We need a cover for the rear of a spring balancer. It closes an end plate that has an 80 mm hole in its middle and two M16 holes on a 124 mm circle. Those two take jacking screws when the balancer is fitted or removed, so the cover comes off for that work and goes back on last.

Take the plate's outer face as zero. Four M6 threads lie on a 170 mm circle. Behind the 80 mm hole a rod moves, 36 mm thick, with a nut 55 mm across flats. In work its end stops about 1 mm short of zero; allow for 5 mm beyond.

The cover carries no spring force. It keeps fibre dust and dirt off the springs. Behind it the space is free. Yearly need: 1,000.

One round cap can close all three holes. The jacking holes reach out to a radius of 70 mm, so the cap sits on a flange 190 mm across, screwed down outside them on the 170 mm circle. The flange is 6 mm thick, with plain 6.6 mm holes.

The middle rises as a cone to 24 mm. Its hollow is 18 mm deep and still 80 mm wide at its floor, so the rod and its nut stay clear even 5 mm past the plate.

With no load to carry, aluminium 6061-T6 is strong enough and easy to lift off by hand. The cap is turned from bar, which needs no die, and the four holes are drilled in a jig. Paint protects it.

The model, in CadQuery:

```python
"""Balancer cap."""

import cadquery as cq

CLEAR = 6.6
CAN_CAP_OUTSIDE = [(94, 0), (95, 1), (95, 5), (94, 6), (74, 6), (45, 24)]
CAN_CAP_INSIDE = [(66, 0), (40, 18), (0, 18), (0, 24)]

cap = (
    cq.Workplane("XZ")
    .polyline(CAN_CAP_OUTSIDE + CAN_CAP_INSIDE[::-1])
    .close()
    .revolve(360, (0, 0, 0), (0, 1, 0))
)

holes = (
    cq.Workplane("XY", origin=(0, 0, -1))
    .polarArray(170 / 2, 45, 360, 4)
    .circle(CLEAR / 2)
    .extrude(8)
)

result = cap.cut(holes)
```
